Four of these form the square frame under a floor robot, 800 a year. The frame measures 560 mm over its outer faces. A deck plate 580 mm across lies on top. Under each corner lies a fork plate 100 mm wide, which starts 310 mm from the frame's centre and runs outward along the diagonal. Outriggers turn between deck and fork plates, so the frame must hold those two faces 100 mm apart. In the worst case each corner takes 4.3 kN·m of bending in the vertical plane of its diagonal. The stand works indoors on a shop floor.

The 100 mm between the plates fixes the height, so I look for a standard box section that deep. At each corner two beams share the 4.3 kN·m, which gives each 4.3 / √2 = 3.0 kN·m. A 60 × 100 × 5 mm section with rounded corners has a modulus of about 36,000 mm³, so it sees 83 MPa. Plain S235 is enough, and it welds easily.

I saw both ends at 45°, 560 mm long outside and 440 inside. The mitre closes the tubes without end caps and gives a weld all round. With 60 mm of width, the frame's inner corner lies 311 mm from the centre, so the fork plate covers the whole joint. The deck overhangs the outer faces by 10 mm, which leaves a ledge for its fillet weld. No holes are needed.

The part in FreeCAD (millimetres):

```python
"""Stand beam, lying along x with the origin at its own centre; the frame's centre lies at y = 250, on its short side."""

import FreeCAD as App
import Part
from FreeCAD import Vector

FRAME_SIDE, BEAM_W, BEAM_H, BEAM_WALL = 560, 60, 100, 5

long, short = FRAME_SIDE / 2 + 1, FRAME_SIDE / 2 - BEAM_W - 1


def bar(width, height, radius):
    """A bar along x with rounded long edges."""
    box = Part.makeBox(2 * long, width, height, Vector(-long, -width / 2, -height / 2))
    return box.makeFillet(radius, [e for e in box.Edges if e.BoundBox.XLength > 1])


beam = bar(BEAM_W, BEAM_H, 2 * BEAM_WALL).cut(bar(BEAM_W - 2 * BEAM_WALL, BEAM_H - 2 * BEAM_WALL, BEAM_WALL))

# Mitred ends
points = [(-long, -BEAM_W / 2 - 1), (long, -BEAM_W / 2 - 1), (short, BEAM_W / 2 + 1), (-short, BEAM_W / 2 + 1)]
outline = Part.makePolygon([Vector(x, y, -BEAM_H) for x, y in points + points[:1]])
beam = beam.common(Part.Face(outline).extrude(Vector(0, 0, 2 * BEAM_H)))

result = beam
Part.show(result)
```
